This pinion turns the steered wheel of a driverless truck through a larger gear. Heights are from the large gear's underside.

- The gear has 100 teeth of module 2.5 and 20°, and is 22 mm wide. The axes are 150 mm apart.
- The upright servo shaft is 20 mm in diameter. It ends at height 0 and has a 26 mm shoulder at 43 mm.
- Its 6 × 6 mm key runs from 4 to 36 mm. The shaft's end has an M8 thread, with room for a 28 mm washer.
- The peak torque is 80 N m, in both directions, with frequent reversals.
- The teeth are open and greased, in some dust.
- Yearly need: 300.

The centre distance leaves a pitch radius of 25 mm, so the pinion has 20 teeth. At 80 N m they carry 3.2 kN, and 3,200 / (22 × 2.5 × 0.32) gives about 182 MPa at the root. With constant reversals and dust in the grease I choose 42CrMo4, hobbed and then induction hardened on the teeth.

The toothed part is 24 mm wide and overlaps the gear by 1 mm on each side, so small height errors don't narrow the contact. A 40 mm hub carries on for 20 mm up to the shaft's shoulder. The whole pinion is 44 mm long, 1 mm more than the shaft offers, so an end screw and washer clamp the pinion and not the shaft.

The keyway is broached right through. It leaves 9 mm of steel under the tooth roots. The bore is ground after hardening.

The model, in CadQuery:

```python
"""Steering pinion. z = 0 is its own underside, 1 mm below the large gear's."""

import math
import cadquery as cq

MODULE = 2.5
PINION_TEETH = 20
BACKLASH = 0.2
PINION_W = 24
PINION_HUB = (40, 20)
SERVO_SHAFT = 20
KEY_W = 6
KEY_RISE = 2.8


def polar(radius, angle):
    return radius * math.cos(math.radians(angle)), radius * math.sin(math.radians(angle))


def gear_outline(teeth):
    """Involute teeth of 20 degrees, one of them on +x."""
    pitch = MODULE * teeth / 2
    base, root, tip = pitch * math.cos(math.radians(20)), pitch - 1.25 * MODULE, pitch + MODULE
    roll = lambda r: math.degrees(math.sqrt(max(r * r / base**2 - 1, 0)) - math.acos(min(base / r, 1)))
    half = lambda r: math.degrees((math.pi * MODULE / 2 - BACKLASH) / 2 / pitch) + roll(pitch) - roll(r)
    outline = cq.Workplane("XY").moveTo(*polar(root, -half(base)))
    for k in range(teeth):
        mid = 360 * k / teeth
        outline = (
            outline.lineTo(*polar(base, mid - half(base)))
            .threePointArc(polar(pitch, mid - half(pitch)), polar(tip, mid - half(tip)))
            .threePointArc(polar(tip, mid), polar(tip, mid + half(tip)))
            .threePointArc(polar(pitch, mid + half(pitch)), polar(base, mid + half(base)))
            .lineTo(*polar(root, mid + half(base)))
            .threePointArc(polar(root, mid + 180 / teeth), polar(root, mid + 360 / teeth - half(base)))
        )
    return outline.close()


top, r = PINION_W + PINION_HUB[1], SERVO_SHAFT / 2

hub = cq.Workplane("XY", origin=(0, 0, PINION_W)).circle(PINION_HUB[0] / 2).extrude(PINION_HUB[1])
bore = (
    cq.Workplane("XZ")
    .polyline([(0, 0), (r + 0.5, 0), (r, 0.5), (r, top - 0.5), (r + 0.5, top), (0, top)])
    .close()
    .revolve(360, (0, 0, 0), (0, 1, 0))
)
keyway = cq.Workplane("XY").box(r + KEY_RISE, KEY_W, top, centered=(False, True, False))  # DIN 6885

result = gear_outline(PINION_TEETH).extrude(PINION_W).union(hub).cut(bore).cut(keyway)
```
